A 15 kg drone, payload included, lands on four thin legs.

- Leg: carbon tube, 14 mm outside and 12 inside, cut square, leaning 25 degrees from upright. The foot closes its open end.
- Touchdown at 0.5 m/s on concrete, gravel or a wet deck; one leg may touch first.
- The tube's edge must never reach the ground.
- A key holds the leg one way round in its socket, but the foot must grip whichever way it is turned on the tube.
- Sun, rain and ozone, for years.
- It stays on the leg for good.
- 200 a year.

A sharp carbon edge needs a soft cushion, and one that may be glued on at any turn must be round. The foot is a double cone of EPDM, which stands sun and ozone. It is 29 mm across and 31 high.

The tube is glued into a blind bore 21 mm deep, so 10 mm of rubber lies below it on the axis. Its edge has less: on the leaning leg it is 7.3 mm above flat ground at first touch, and a stone that presses on the lower cone finds 4.6 mm of rubber before the edge. The lower cone narrows to a small tip. On a leg leaning by 25 degrees the tip's edge touches first, and the contact grows as the rubber is squeezed.

At 200 a year a simple two-part press mould pays. It parts at the widest ring, where a short straight band, 1.5 mm high, keeps the flash off the cones. A core forms the bore. The three shallow grooves round the upper cone are undercuts, but rubber stretches out of them.

The model, in build123d:

```python
"""Foot."""

from build123d import *

LEG_D = 14
LEG_START = -7
LEG_L = 340
FOOT = [(9, 0), (14.5, -18), (14.5, -19.5), (5, -30), (0, -31)]  # radius, depth
FOOT_TOP, FOOT_GROOVES = -326, (-5, -9.5, -14)


def half_section(points, axis=Axis.Z):
    """The face that a turned piece is revolved from: (radius, place along the axis)."""
    return Face(Wire.make_polygon([(r, 0, s) if axis == Axis.Z else (s, 0, r) for r, s in points]))


with BuildPart() as foot:
    revolve(half_section([(LEG_D / 2, 0), *FOOT, (0, LEG_START - LEG_L - FOOT_TOP), (LEG_D / 2, LEG_START - LEG_L - FOOT_TOP)]), Axis.Z)
    for z in FOOT_GROOVES:
        with Locations((0, 0, z)):
            Torus(FOOT[0][0] + (FOOT[1][0] - FOOT[0][0]) * z / FOOT[1][1] + 0.5, 0.9, mode=Mode.SUBTRACT)

result = foot.part
```
